Rain must not get into the turning head of our solar tracker (IP54). It is an aluminium tub with a plastic cover, and the seam between them needs a gasket.

Origin on the yaw axis, x to the right, y to the rear, in mm. Both rims are 2.5 wide. Their outer edge is a circle of radius 174.5, joined at the front by two ears: rectangles from x 104 to 154 and y −141 to −51, mirrored on the left, with corners of 6.

Seven M4 screws close the seam: five at radius 164, at 10, 50, 90, 130 and 170° from +x, and two at (±148, −135). Round each one the cover has a foot, 6.6 across, which rests on the tub and holds the rims 2 apart. The tub's bosses under the feet are 9 across at the two front screws and 9.8 at the others. Between the two front screws, 296 apart, ribs inside the cover hold its rim down; the actuator's clevis, screwed to the tub through the cover, clamps them. A drip skirt hangs 0.6 outside the rims.

The cover comes off for service. The head stands in the open at −5 to 35 °C. 2,000 a year.

The seam is long, and a moulded cover is never quite flat, so the gasket has to be soft. It is closed-cell EPDM foam, which takes up no water and stands weather, and it is die-cut in one piece so that there is no joint to leak.

It is 3 mm thick. The cover's feet stop it at 2 mm, a squeeze of one third, however hard the screws are tightened.

The band is 4 mm wide and follows the rims 0.5 mm inside their outer edge, so it stays clear of the skirt. Its outer 2 mm lies on the rims and seals; the rest hangs free inside them. At each screw it widens to a 16 mm land with a 6.8 mm hole, through which the foot reaches the tub. The land seals round the screw as well, but on its inner side only where the tub's boss backs it: 1.1 mm wide at the front screws and 1.5 mm at the others. A hole laid 1 mm off would all but open that seal, so the gasket must be laid over 6.8 mm pegs set in the screw holes.

An adhesive face holds it on the tub, so it stays in place when the cover is lifted.

The part in OpenSCAD (millimetres):

```openscad
// Housing gasket. Self-adhesive closed-cell EPDM inside the cover's skirt, drawn at its free thickness; the cover's feet stop the squeeze at a third.

$fn = 360;

HOUSING_D = 349;
EAR_X = [104, 154];
EAR_Y = -141;
GASKET_THICK = 3;
COVER_SCREW_R = 164;
COVER_SCREW_TURNS = [10, 50, 90, 130, 170];
EAR_SCREW = [148, -135];
SIDES = [1, -1];  // right, left

COVER_SCREWS = concat(
    [for (a = COVER_SCREW_TURNS) COVER_SCREW_R * [cos(a), sin(a)]],
    [for (s = SIDES) [s * EAR_SCREW[0], EAR_SCREW[1]]]
);

module pads(width, height, at, r) {
    for (p = at)
        translate(p)
            offset(r = r)
                square([width - 2 * r, height - 2 * r], center = true);
}

module discs(d, at = [[0, 0]]) {
    for (p = at)
        translate(p)
            circle(d = d);
}

module ear_plan(inset) {
    pads(EAR_X[1] - EAR_X[0] - 2 * inset, 90 - 2 * inset,
         [for (s = SIDES) [s * (EAR_X[0] + EAR_X[1]) / 2, EAR_Y + 45]],
         6 - inset);
}

module room() {
    difference() {
        union() {
            discs(HOUSING_D - 9);
            ear_plan(4.5);
        }
        discs(16, COVER_SCREWS);
    }
}

linear_extrude(height = GASKET_THICK)
    difference() {
        union() {
            discs(HOUSING_D - 1);
            ear_plan(0.5);
        }
        room();
        discs(6.8, COVER_SCREWS);
    }
```
